This plate closes the top of a six-armed drone's hub and, with another plate 42 mm below it centre to centre, resists 10.9 N m from each arm outdoors. From the hub's axis, x forward, arms lie at 30° and every 60° on: each bracket has M3 screws at radii 132 and 157, 18 mm either side; a 6 mm wide tooth rises through at radius 145.7 to 156 and swings outward; a latch turns 50° on a 7 mm bush at radius 135, with a 4 mm peg 10 mm inboard of the bush and a 4 mm detent ball 16.5 mm inboard. Midway between arms come M3 spacers at radius 142 and shell brackets that hook over the edge at 150.2. More M3 screws stand at (±60, ±62), (±27, ±81), (±27, ±154.5) and (±47, ±47), 19 mm grommets at (-37, ±64) and a cable tie at (74, ±7). A 108 mm round board below must lift out. 20 are needed a year.

The arm's moment becomes a force in the plate's own plane, 10.9 N m / 42 mm = 260 N, so a flat 2 mm sheet of 7075 is enough. Everything else is outline and holes, which a CNC router mills and drills in one clamping without special tooling: a 4 mm cutter passes the 2.5 mm corners and the latch slots. A laser would leave fine cracks in the melted edge of 7075, from which the rotors' vibration could start a break.

- A 116 mm hatch lets the 108 mm board out with 4 mm to spare all round.
- Each tooth gets an 8 mm notch, open to the rim from radius 144, so it can swing out as the arm folds.
- The latch's peg runs in a curved slot 4.6 mm wide. The slot's ends are the latch's stops, so no separate stops are needed.
- A 2.5 mm hole catches the 4 mm ball without letting it through.
- The bush hole is 7.6 mm, so the bush is located by its seat below and not by this plate.
- The edge lies at radius 150 between the arms, 0.2 mm inside the shell brackets' hooks.
- Windows behind the arms and between them take out weight and leave webs around the screws.

CAD program (CadQuery, mm):

```python
"""Upper plate. The power board lifts out through its hatch."""

import math
import cadquery as cq


def sin(degrees):
    return math.sin(math.radians(degrees))


def cos(degrees):
    return math.cos(math.radians(degrees))


def polar(radius, degrees, across=0):
    return (radius * cos(degrees) - across * sin(degrees), radius * sin(degrees) + across * cos(degrees))


def four(x, y, centre=(0, 0)):
    return [(centre[0] + i * x, centre[1] + j * y) for i in SIDES for j in SIDES]


SIDES = (1, -1)
M3_CLEAR = 3.4
PIN_D = 4
ARM_ANGLES = [30 + 60 * k for k in range(6)]
BAY_ANGLES = [60 * k for k in range(6)]
PLATE_T = 2
HUB_BAY_R, HUB_BAY_HALF, HUB_EAR, HUB_ARM_R, HUB_ARM_HALF, ROUTED_R = 150, 24, (158, 33), 162, 34, 2.5
RIM_SPACER_R = 142
CABLE_HOLE_D = 19
CABLE_HOLES = [(-37, s * 64) for s in SIDES]
HATCH_R, LEAD_TIE_X, LEAD_TIE_Y = 58, 74, 7
ARM_WINDOW = [(80, 9), (102, 15), (112, 10)]
BAY_WINDOW = [(96, 8), (116, 18), (126, 12)]
FOLD_R = 154
TOOTH_W = 6
BRACKET_SCREW_Y = 18
BRACKET_TOP_X = (-22, 3)
LATCH_R = 135
LATCH_SWING = 50
LATCH_PEG_R = 10
DETENT_R = 16.5
DETENT_HOLE_D = 2.5
LATCH_BUSH_D = 7
HIP_Y = 128
WING_SCREW_X = 27
WING_Y = (-47, 26.5)
WING_SCREWS = [p for y in WING_Y for p in four(WING_SCREW_X, HIP_Y + y)]
CARRIER_POSTS = four(60, 62)
TIE_HOLE_D = 3.4
DECK_POSTS = four(47, 47)


def circles(points, d):
    return cq.Workplane("XY").pushPoints(points).circle(d / 2).extrude(PLATE_T)


def symmetric(half, radius):
    """An outline that is symmetric about X, from its stations (x, half width)."""
    points = [(x, -y) for x, y in half] + half[::-1]
    return cq.Workplane("XY").polyline(points).close().extrude(PLATE_T).edges("|Z").fillet(radius)


def hub_outline(notch_r, notch_w):
    corners = []
    for a in BAY_ANGLES:
        corners += [polar(HUB_EAR[0], a, -HUB_EAR[1]), polar(HUB_BAY_R, a, -HUB_BAY_HALF), polar(HUB_BAY_R, a, HUB_BAY_HALF), polar(HUB_EAR[0], a, HUB_EAR[1])]
        corners += [polar(r, a + 30, y) for r, y in ((HUB_ARM_R, -HUB_ARM_HALF), (HUB_ARM_R, -notch_w / 2), (notch_r, -notch_w / 2), (notch_r, notch_w / 2), (HUB_ARM_R, notch_w / 2), (HUB_ARM_R, HUB_ARM_HALF))]
    return (
        cq.Workplane("XY").polyline(corners).close().extrude(PLATE_T)
        .edges("|Z").fillet(ROUTED_R)
        .cut(circles([polar(RIM_SPACER_R, a) for a in BAY_ANGLES] + WING_SCREWS + CARRIER_POSTS, M3_CLEAR))
        .cut(circles(CABLE_HOLES, CABLE_HOLE_D))
    )


def bracket_holes(stations):
    return [(x, s * BRACKET_SCREW_Y) for x in stations for s in SIDES]


def peg_slot(start, end):
    """The way of a latch's peg between two angles of the latch; its ends are the latch's stops."""
    play = 0.3
    shy = math.degrees(play / LATCH_PEG_R)
    first, last = 180 + start + shy, 180 + end - shy
    middle = (first + last) / 2
    half = PIN_D / 2 + play
    inner, outer = LATCH_PEG_R - half, LATCH_PEG_R + half
    return (
        cq.Workplane("XY")
        .moveTo(*polar(outer, first))
        .threePointArc(polar(outer, middle), polar(outer, last))
        .threePointArc(polar(LATCH_PEG_R, last, half), polar(inner, last))
        .threePointArc(polar(inner, middle), polar(inner, first))
        .threePointArc(polar(LATCH_PEG_R, first, -half), polar(outer, first))
        .close()
        .extrude(PLATE_T)
    )


slot = peg_slot(0, LATCH_SWING).translate((LATCH_R, 0, 0))
part = (
    hub_outline(FOLD_R - 10, TOOTH_W + 2)
    .cut(circles([(0, 0)], 2 * HATCH_R))
    .cut(circles([polar(FOLD_R + x, a, y) for a in ARM_ANGLES for x, y in bracket_holes(BRACKET_TOP_X)], M3_CLEAR))
    .cut(circles([polar(LATCH_R, a) for a in ARM_ANGLES], LATCH_BUSH_D + 2 * 0.3))
    .cut(circles([polar(LATCH_R - DETENT_R, a) for a in ARM_ANGLES], DETENT_HOLE_D))
    .cut(circles(DECK_POSTS, M3_CLEAR))
    .cut(circles([(LEAD_TIE_X, s * LEAD_TIE_Y) for s in SIDES], TIE_HOLE_D))
)
for opening, angles in ((slot, ARM_ANGLES), (symmetric(ARM_WINDOW, 5), ARM_ANGLES), (symmetric(BAY_WINDOW, 4), BAY_ANGLES)):
    for a in angles:
        part = part.cut(opening.rotate((0, 0, 0), (0, 0, 1), a))

result = part
```
